- The pivot barrel of a gripping arm on a felling head. It turns about 60 degrees on a fixed 50 mm upright pin.
- Heights are from the top of the cylinder eye beneath it; the fixed boss above starts at 203.7.
- Each end takes a pressed bush: seat 60.08 diameter, 35 long, with a flange 6 thick. Allow 0.5 float at each end and a 2 mm shim at the top.
- Two arm plates, 12.7 thick with 76.4 holes, surround it at 22 to 34.7 and 135.3 to 148.
- Side load from the arm: up to 40 kN at height 85.
- Grease must reach both bushes from one M8 × 1 nipple.
- Dirt, water and resin outside.
- 150 a year.

Everything between eye and boss that is not flange, shim or float goes to the hub: 203.7 − 2 − 13 = 188.7 mm. Using the full length spreads the bushes, so the 40 kN divides into about 24 kN at the lower one and 16 kN at the upper.

It is turned from S355 hollow bar, 76 mm outside to fill the arm plates' holes. S355 welds well to those plates. The 60 mm bore goes right through and leaves an 8 mm wall. It is finished after welding, from both ends and then honed, because the weld heat would pull finished seats out of line.

Between the bushes the bore leaves a ring-shaped chamber round the pin, about 119 mm long. One tapped hole at mid-length fills it, and the grease works out through both bushes. The end edges have 1 mm lead-ins for pressing.

CAD program (CadQuery, mm):

```python
"""Arm hub. z = 0 is its lower end, 6.5 above the top of the cylinder eye. TOP_DECK and LOW_CYLINDER_Z count from a level 380 below the top of that eye."""

import cadquery as cq

T13 = 12.7
LEAD_IN = 1
END_FLOAT = 0.5  # between a thrust face and its neighbour
GREASE_NIPPLE_D = 8  # thread, major diameter
SHIM_T = 2
HUB_D = 76
BUSH_D = 60
BUSH_FLANGE = 6
BOSS_L = 44
EYE_W = 40
TOP_DECK = 615
DECK_TOP = TOP_DECK + T13
LOW_CYLINDER_Z = 360
STACK_TOP = DECK_TOP - BOSS_L
BUSH_ROOM = BUSH_FLANGE + END_FLOAT
HUB_TOP = STACK_TOP - SHIM_T - BUSH_ROOM
ARM_HUB_Z = (LOW_CYLINDER_Z + EYE_W / 2 + BUSH_ROOM, HUB_TOP)


def sleeve(outer, bore, length):
    """A plain tube with a lead-in on all four edges."""
    return (
        cq.Workplane("XY")
        .circle(outer / 2)
        .circle(bore / 2)
        .extrude(length)
        .edges("%CIRCLE")
        .chamfer(LEAD_IN)
    )


span = ARM_HUB_Z

length = span[1] - span[0]
nipple_hole = (
    cq.Workplane("YZ", origin=(0, 0, length / 2))
    .circle(GREASE_NIPPLE_D / 2)
    .extrude(HUB_D)
)
hub = sleeve(HUB_D, BUSH_D, length).cut(nipple_hole)

result = hub
```
